A small holding brake sits ahead of an actuator's motor. Design its housing, which is also a spacer in the motor's clamped stack.

From the front seat, z = 0, positive to the rear:
- Front: a 22 mm register, 2 mm deep, in the neighbouring plate. A turning hub, 14 mm across, ends at z = −1.7 and needs 0.8 mm free behind it.
- Rear: a plate at z = 36.5 with a 24.97 mm spigot, 1.5 mm long.
- Four M2.5 screws on a 23 mm square pass right through.
- Brake: 23.97 mm in diameter, 17 mm long, front face at z = 6.5, with three M2 threads evenly spaced on a 16 mm circle there, one of them straight below the axis. Two wires leave its top at z = 14, about 6 mm to the left of the axis as seen from the front, with their connector already fitted.
- A 7 mm shaft passes through the front.
- The cover around it leaves 32.5 mm of width and 14.6 mm below the axis.

It reacts 0.12 N m. 3,000 a year.

The housing must hold brake and motor true to one axis and bear the clamping of four long screws. I use square 6061-T6 bar, 28 mm across, so the corners have room for the screws and only the inside needs much cutting.

The brake's 24 mm seat, 2.5 mm deep, and the 25 mm room behind it are bored in one chucking. At the flats the wall is 1.5 mm. A front wall of 6.5 mm carries the brake on three M2 screws, with their heads sunk from the front. Its 9 mm hole clears the shaft by 1 mm a side.

A 21.97 mm spigot, 1.5 mm long, enters the front register. It would come within 0.2 mm of the turning hub, so a 15 mm recess in its face restores the 0.8 mm.

The wires already have their connector, and a closed hole would mean threading it through. A 6 mm window in the top is open to the rear instead, so the brake slides in with its wires standing up. The four 2.9 mm holes are long, so they are drilled from both ends.

CAD program (FreeCAD, mm):

```python
"""Brake housing."""

import FreeCAD as App
import Part
from FreeCAD import Vector
from math import cos, dist, radians, sin

EDGE = 0.3
SLIP = 0.03
CLEAR = {2: 2.4, 2.5: 2.9, 4: 4.5}  # ISO 273 medium
COUNTERBORE = {2: 4.2, 2.5: 5, 4: 7.4}
BODY_L = 168
REAR_FLOOR = 157
BUMPER_FLANGE_T = 1.5
BEARING_W = 6
BEARING_Z = 4.5
HOUSING_AT = REAR_FLOOR + BUMPER_FLANGE_T
BEARING_END = BEARING_Z + 2 * BEARING_W
JAW_L = 4.5
JAW_PLAY = 0.8  # end room of jaws, spider and motor hub, which keeps thrust off the motor's bearings
SCREW_HUB_AT, SCREW_HUB_L, MOTOR_HUB_L = HOUSING_AT + BEARING_END, 6.5, 5.5
SPIDER_AT = SCREW_HUB_AT + SCREW_HUB_L
MOTOR_HUB_AT = SPIDER_AT + JAW_L + JAW_PLAY + MOTOR_HUB_L
MOTOR_SQ = 28
MOTOR_HOLES = 23
MOTOR_M = 2.5
MOTOR_PILOT, MOTOR_PILOT_L = 22, 1.5
BLOCK_SQ = 35
BLOCK_L = 16
ADAPTER_L = 8
ADAPTER_AT = BODY_L + BLOCK_L
PAD_L = 2
SLEEVE_AT = ADAPTER_AT + ADAPTER_L
SLEEVE_L = 42.5
CAP_AT = SLEEVE_AT + SLEEVE_L
BRAKE_LEAD = (-5.9, 19.3, 3.5)
BRAKE_HOUSING_AT, MOTOR_AT = SLEEVE_AT + PAD_L, CAP_AT + PAD_L
SUPPORT_L = 6
SUPPORT_AT = MOTOR_AT - SUPPORT_L
BRAKE_HOUSING_L, BRAKE_HOUSING_R, BRAKE_ROOM, BRAKE_WALL, BRAKE_LIP = SUPPORT_AT - BRAKE_HOUSING_AT, 1.5, 25, 6.5, 9
HUB_ROOM_D, HUB_ROOM_Z = 15, MOTOR_HUB_AT + JAW_PLAY - BRAKE_HOUSING_AT  # a recess behind the motor hub
WINDOW_Z, WINDOW_W = 13, 6  # open to the rear, so that the brake slides in with its wires, splice and plug on
BRAKE_D = 24
YOKE_SEAT = 2.5
BRAKE_CIRCLE = 16
BRAKE_M = 2
BRAKE_GRIP = 5
BRAKE_HOUSING_IN = [(BRAKE_LIP, -MOTOR_PILOT_L), (BRAKE_LIP, BRAKE_WALL, EDGE), (BRAKE_D, BRAKE_WALL), (BRAKE_D, BRAKE_WALL + YOKE_SEAT, EDGE),
                    (BRAKE_ROOM, BRAKE_WALL + YOKE_SEAT), (BRAKE_ROOM, BRAKE_HOUSING_L, EDGE)]
PILOT_OUT = [(MOTOR_PILOT - SLIP, -MOTOR_PILOT_L, EDGE), (MOTOR_PILOT - SLIP, 0)]
UP = Vector(0, 0, 1)


def chamfered(corners):
    """The (diameter, z) points of a run of corners, with their chamfers worked out."""
    points = [corners[0][:2]]
    for before, (d, z, *size), after in zip(corners, corners[1:], corners[2:]):
        if not size:
            points.append((d, z))
            continue
        for to_d, to_z, *_ in (before, after):
            share = size[0] / dist((d / 2, z), (to_d / 2, to_z))
            points.append((d + (to_d - d) * share, z + (to_z - z) * share))
    return points + [corners[-1][:2]]


def half_section(outside):
    """The half section of a turned piece."""
    loop = outside + [(0, outside[-1][1]), (0, outside[0][1])]
    points = [Vector(d / 2, 0, z) for d, z in chamfered([loop[-1], *loop, loop[0]])[1:-1]]
    return Part.Face(Part.makePolygon(points + points[:1]))


def bore_section(inside):
    """The half section of a stepped bore, whose end chamfers open outwards."""
    wide = 2 * BLOCK_SQ
    return half_section(chamfered([(wide, inside[0][1]), *inside, (wide, inside[-1][1])])[1:-1])


def square_of(side):
    return [(x * side / 2, y * side / 2) for x, y in ((1, 1), (-1, 1), (-1, -1), (1, -1))]


def circle_of(d, count, start=0):
    return [(d / 2 * cos(radians(start + 360 * k / count)), d / 2 * sin(radians(start + 360 * k / count))) for k in range(count)]


TIES = square_of(MOTOR_HOLES)
BRAKE_HOLES = circle_of(BRAKE_CIRCLE, 3, 30)

housing = Part.makeBox(MOTOR_SQ, MOTOR_SQ, BRAKE_HOUSING_L, Vector(-MOTOR_SQ / 2, -MOTOR_SQ / 2, 0))
housing = housing.makeFillet(BRAKE_HOUSING_R, [e for e in housing.Edges if e.BoundBox.ZLength > 1])
for x, y in TIES:
    housing = housing.cut(Part.makeCylinder(CLEAR[MOTOR_M] / 2, BRAKE_HOUSING_L, Vector(x, y, 0)))

housing = housing.fuse(half_section(PILOT_OUT).revolve(Vector(0, 0, 0), UP, 360)).removeSplitter()
housing = housing.cut(bore_section(BRAKE_HOUSING_IN).revolve(Vector(0, 0, 0), UP, 360))
housing = housing.cut(Part.makeCylinder(HUB_ROOM_D / 2, MOTOR_PILOT_L, Vector(0, 0, HUB_ROOM_Z - MOTOR_PILOT_L)))

for x, y in BRAKE_HOLES:
    at = Vector(x, y, -MOTOR_PILOT_L)
    housing = housing.cut(Part.makeCylinder(CLEAR[BRAKE_M] / 2, BRAKE_HOUSING_L, at))
    housing = housing.cut(Part.makeCylinder(COUNTERBORE[BRAKE_M] / 2, MOTOR_PILOT_L + BRAKE_WALL - BRAKE_GRIP, at))

window_x, window_top = -BRAKE_LEAD[0], BRAKE_HOUSING_L + WINDOW_W
left = Vector(window_x - WINDOW_W / 2, 0, WINDOW_Z)
right = Vector(window_x + WINDOW_W / 2, 0, WINDOW_Z)
bottom = Part.Arc(left, Vector(window_x, 0, WINDOW_Z - WINDOW_W / 2), right).toShape()
sides = Part.makePolygon([right, Vector(right.x, 0, window_top), Vector(left.x, 0, window_top), left])
window = Part.Face(Part.Wire([bottom] + sides.Edges))
housing = housing.cut(window.extrude(Vector(0, MOTOR_SQ, 0)))

result = housing.removeSplitter()
Part.show(result)
```
